- An eyebrow for a robot face, read from 2 m away; it slants by 45° either way.
- Datum: the servo's axis and the front of its horn.
- Horn: two arms in line with the brow, with holes 8 mm from the axis. Tapping screws, 1.6 x 5 mm, come from behind through 2 mm of horn. The horn's centre screw has a head 3.6 mm across and 1 mm high, standing proud.
- Room: no thicker than 7 mm, as the brow sweeps behind the eye. Inboard it may reach 40 mm from the axis before it nears the other brow.
- Load: its own weight, started and stopped at up to 430°/s. Nothing may show on the front.
- Laboratories will want other shapes and colours.
- Annual need: 20, a left and a right for each face.

To be read at 2 m the brow is a plain bar, 70 x 13 mm, in strong blue. It reaches 41 mm outward from the axis and 29 mm inward. It is the same above and below its centre line, so one shape turned round serves the other side.

Printing in PLA suits a part that laboratories will redraw. A 20 % infill keeps it near 4 g, which the servo hardly feels.

Thickness follows from the screws. They enter by 3 mm, the pilots are 3.5 mm deep, and 1.1 mm of closed front remains: 4.6 mm in all. A pocket 4 mm across and 1.4 deep fits over the centre screw's head and centres the brow.

It prints front down, so that pocket and pilots open upward. The front edges have a 0.3 mm chamfer.

The model, in CadQuery:

```python
"""Brow. Its origin is on the slant axis."""

import math

import cadquery as cq

SIDES = (-1, 1)  # the viewer's left and right
HORN_HOLE_R = 8
HORN_SCREW_D, HORN_SCREW_H = 3.6, 1
FEATURE_T, FEATURE_PILOT, FEATURE_PILOT_DEPTH = 4.6, 1.25, 3.5  # eyes, brows and lip pads take two tapping screws through their horn, from behind
FEATURE_POCKET_D, FEATURE_POCKET_DEPTH = HORN_SCREW_D + 0.4, HORN_SCREW_H + 0.4  # centres them on the head of the horn's own screw
LEAD_IN = 0.3
BROW_L = 70
BROW_H = 13
BROW_OFFSET = 6


def horn_holes(*turns):
    """Where a horn's two holes lie when its arms are turned by each of these angles from y."""
    return [
        (-s * HORN_HOLE_R * math.sin(math.radians(turn)), s * HORN_HOLE_R * math.cos(math.radians(turn)))
        for turn in turns
        for s in SIDES
    ]


def horn_fixing(*turns):
    """What is cut out of a feature whose back lies on a horn at z = 0: a pocket for the centre screw, and pilots for the screws through the arms."""
    return (
        cq.Workplane("XY")
        .circle(FEATURE_POCKET_D / 2)
        .extrude(FEATURE_POCKET_DEPTH)
        .pushPoints(horn_holes(*turns))
        .circle(FEATURE_PILOT / 2)
        .extrude(FEATURE_PILOT_DEPTH)
    )


brow = (
    cq.Workplane("XY")
    .center(BROW_OFFSET, 0)
    .box(BROW_L, BROW_H, FEATURE_T, centered=(True, True, False))
    .faces(">Z")
    .edges()
    .chamfer(LEAD_IN)
    .cut(horn_fixing(90))
)

result = brow
```
